The quadcopter needs a propeller that turns clockwise, seen from above. Two of its four rotors use it, so 400,000 a year plus spares.

Datum: the front face of the motor can, z up along the shaft. The shaft is 0.8 in diameter and ends at z = 4.5. Round it the motor has a nose 2.2 across and 0.5 high. A fixed ring with a 3.9 hole surrounds the shaft, its top at z = 0.9. Neighbouring rotors stand 54 apart, and the top must stay below z = 6.

At 29,000 rpm and 0.57 mN m it should lift about 12 g. Users push it on and pull it off by hand, and it must not rub on the motor. It strikes walls and fingers. Our moulder fills nothing thinner than 0.7 over any distance.

PP bends when a blade strikes something, and it moulds in one shot with the hub. Two blades on a 41 circle leave 13 between neighbouring discs.

The blades are up to 6.8 wide, with about 6 % camber. Their pitch falls from about 24° near the hub to 14° near the tip, because the tip moves faster. At mid-chord most of the blade is 0.73 to 0.82 thick, set by what fills, and it thins to about 0.25 at the edges and the tip. That thickness may cost some thrust, so the 12 g is to be tested.

The bore is 0.78 with three flats at 0.71. The 0.8 shaft crushes the flats, which keep their grip even if the bore comes out slightly wide. A step at z = 4.5 stops on the shaft's end and holds the hub 0.3 above the motor's nose. A narrow stem keeps clear of the ring, and a 0.5 hole lets air out of the bore.

Only a letter marks this propeller off from the anticlockwise one. On the wrong rotor it pushes down, and the quadcopter tips over at take-off. So both blades carry a letter A near the hub, 1.5 high and raised 0.15 on the upper face; one on each keeps the balance. The user's leaflet must show that A goes on the front left and rear right rotors.

The part in CadQuery (millimetres):

```python
"""Propeller A. The brief's datum, the front face of the motor can, lies at z = 23 here."""

import cadquery as cq

GAP = 0.1
POD_TOP = 23.9
POD_LIP = 0.9
SHAFT_D = 0.8
SHAFT_OUT = 4.5
MOTOR_NOSE = 0.5
MOTOR_Z = POD_TOP - POD_LIP
PROP_TOP, PROP_HUB_R, PROP_HUB_Z, PROP_STEM_R, PROP_VENT_D = 28, 1.85, (24.6, 26.3), 1.15, 0.5
PROP_BORE, PROP_GRIP = 0.78, 0.09  # the shaft crushes three flats in the bore, which keep their grip if it is moulded wide
PROP_Z, PROP_SEAT_Z = MOTOR_Z + MOTOR_NOSE + 0.3, MOTOR_Z + SHAFT_OUT  # the bore ends in a step, which stops on the shaft's end
BLADE_OUTLINE = ((1, 1.35), (3, 1.8), (6, 2.5), (10, 3.2), (13.5, 3.4), (17, 2.9), (19.5, 1.75), (20.5, 0))  # radius, half chord
BLADE_ROWS = (  # radius, half chord before trimming to edges of 0.25, rise of the chord, height, thickness measured upright
    (0.5, 1.45, 0.48, 25.3, 0.95), (4, 2.25, 0.44, 25.3, 0.85), (7.5, 3.1, 0.39, 25.25, 0.8), (11, 3.6, 0.34, 25.25, 0.8),
    (14.5, 3.7, 0.29, 25.3, 0.78), (18, 3, 0.25, 25.45, 0.75), (20.8, 1.8, 0.22, 25.65, 0.25))
BLADE_SECTION = ((-1, 0), (-0.6, 0.92), (0, 1), (0.6, 0.92), (1, 0))  # place on the chord, share of the thickness
BLADE_CAMBER = 0.075  # share of the untrimmed chord, measured upright; about 0.06 on the finished, pitched blade
LETTER_A = ((3, -0.75), (4.5, -0.15), (4.5, 0.15), (3, 0.75), (3, 0.45), (3.35, 0.31), (3.35, -0.31), (3, -0.45))  # its foot is toward the hub
LETTER_EYE = ((3.6, -0.21), (4.12, 0), (3.6, 0.21))
LETTER_LIFT = 0.165  # measured upright; 0.15 square to the pitched blade


def blade_line(row, hand, side=0):
    """A row's camber line; with a side, its upper or lower face."""
    radius, half, rise, z, thickness = row
    points = [
        cq.Vector(radius, u * half, z + half * (hand * u * rise + 2 * BLADE_CAMBER * (1 - u * u)) + side * share * thickness / 2)
        for u, share in BLADE_SECTION
    ]
    return cq.Edge.makeSpline(points, parameters=[1 + u for u, _ in BLADE_SECTION])


def propeller(hand):
    """hand: 1 turns anticlockwise, seen from above. The axis is z."""
    sections = [cq.Wire.assembleEdges([blade_line(row, hand, side) for side in (1, -1)]) for row in BLADE_ROWS]
    outline = (
        cq.Workplane("XY", origin=(0, 0, PROP_Z - 1))
        .spline([*BLADE_OUTLINE, *[(r, -half) for r, half in BLADE_OUTLINE[-2::-1]]])
        .close()
        .extrude(PROP_TOP - PROP_Z + 1)
    )
    blade = cq.Workplane(obj=cq.Solid.makeLoft(sections)).intersect(outline)

    letter = (  # its top follows the blade's upper face
        cq.Workplane("XY", origin=(0, 0, PROP_Z))
        .polyline(LETTER_A).close()
        .polyline(LETTER_EYE).close()
        .extrude(PROP_TOP - PROP_Z)
        .intersect(blade.translate((0, 0, LETTER_LIFT)))
    )

    flat, mouth = (SHAFT_D - PROP_GRIP) / 2, SHAFT_D / 2 + 2 * GAP
    bore_plane = cq.Workplane("XY", origin=(0, 0, PROP_Z))
    bore = (
        bore_plane.circle(PROP_BORE / 2).extrude(PROP_SEAT_Z - PROP_Z)
        .intersect(cq.Workplane("XY", origin=(0, 0, PROP_Z)).polygon(3, 4 * flat).extrude(PROP_SEAT_Z - PROP_Z))
    )
    prop = (
        cq.Workplane("YZ")
        .moveTo(0, PROP_TOP)
        .lineTo(0, PROP_Z + 9 * GAP)
        .lineTo(mouth, PROP_Z)
        .lineTo(PROP_STEM_R, PROP_Z)
        .lineTo(PROP_STEM_R + GAP, PROP_HUB_Z[0] - 3 * GAP)
        .lineTo(PROP_HUB_R, PROP_HUB_Z[0])
        .lineTo(PROP_HUB_R, PROP_HUB_Z[1])
        .tangentArcPoint((mouth, PROP_TOP), relative=False)
        .close()
        .revolve(360, (0, 0), (0, 1))
        .cut(bore)
        .faces(">Z").workplane(origin=(0, 0, PROP_TOP))
        .hole(PROP_VENT_D, PROP_TOP - PROP_SEAT_Z)
    )
    for angle in (0, 180):
        prop = prop.union(blade.rotate((0, 0, 0), (0, 0, 1), angle))
        if hand < 0:  # only the clockwise propeller is an A
            prop = prop.union(letter.rotate((0, 0, 0), (0, 0, 1), angle))
    return prop


result = propeller(-1)
```
